- Leads returning hydraulic oil from a filter on a tank's side wall to the quiet end of the tank, without stirring in air.
- Datum: the centre of a 56 mm hole, on the wall's inner face.
- The opposite wall is 382 mm away, and the tank's far end 915 mm along. The rim is 80 mm above the hole's centre, the tank's floor 771 mm below.
- With 300 l in the tank, the oil's surface is 97 mm below the hole's centre.
- A baffle crosses the tank 480 mm along, its top 180 mm below the hole's centre. The pump draws on the near side of it; the oil must arrive on the far side.
- Flow: up to 111 l/min, averaged over a stroke, by gravity only.
- Mineral oil, warm; the tank stands in a shop at up to 40 °C.
- 24 a year.

Gravity is all that moves the oil, so the pipe is wide and its bends are easy. Tube of 60 x 2 mm continues the 56 mm hole without a step. At 111 l/min the oil moves at 1.85 x 10⁶ / (π/4 x 56²) = 750 mm/s.

From the wall the pipe runs 246 mm inward, turns, runs 700 mm along the tank, and turns down for 580 mm, all measured on its axis. The level run crosses 150 mm above the baffle and ends 220 mm beyond it. Oil then has to pass the baffle before the pump can draw it, which gives bubbles time to rise.

The mouth is 483 mm under the surface, because oil falling from above would froth. It stays 191 mm above the floor, to leave settled dirt alone.

Both bends have a radius of 120 mm, twice the diameter, so one bending tool makes them. S235 tube bends cold and welds to the tank's wall.

The model, in build123d:

```python
"""Return pipe, drawn where it lies in the machine.

The brief's datum is at (-2650, 66, 880). From there -Y points into the tank, -X to its far end, and Z up."""

from build123d import *

X, Y, Z = Vector(1, 0, 0), Vector(0, 1, 0), Vector(0, 0, 1)
CUT = Mode.SUBTRACT
TUBE_WALL = 2
OIL_Y = (-320, 70)
OIL_WALL = 4
RETURN_D = 60
RETURN_Y = -180
RETURN_END = (-3350, 300)


def seat(at, way=Z, across=None):
    """A place whose z points along way, and whose x along across."""
    return Location(Plane(origin=at, z_dir=way, x_dir=across or (Y if abs(Vector(way).X) > 0.9 else X)))


def spot(place, *point):
    """Where a point of a placed piece lies in the machine."""
    return (place * Pos(*(point or (0, 0, 0)))).position


FILTERS = [seat((x, OIL_Y[1], z), Y, -X) for x, z in ((-2650, 880), (-3000, 740))]
RETURN_PATH = [spot(FILTERS[0], 0, 0, z) for z in (-OIL_WALL, RETURN_Y - OIL_Y[1])] + [Vector(RETURN_END[0], RETURN_Y, z) for z in (spot(FILTERS[0]).Z, RETURN_END[1])]


def tube(points, d, hole, r, mode=Mode.ADD):
    """A pipe through points, with bends of radius r."""
    with BuildLine() as path:
        FilletPolyline(*points, radius=r)
    with BuildSketch(Plane(points[0], z_dir=Vector(points[1]) - Vector(points[0]))) as section:
        Circle(d / 2)
        if hole:
            Circle(hole / 2, mode=CUT)
    sweep(section.sketch, path.wire(), mode=mode)


with BuildPart() as pipe:  # ends under the oil, on the far side of the baffle from the suction
    tube(RETURN_PATH, RETURN_D, RETURN_D - 2 * TUBE_WALL, 2 * RETURN_D)

result = pipe.part
```
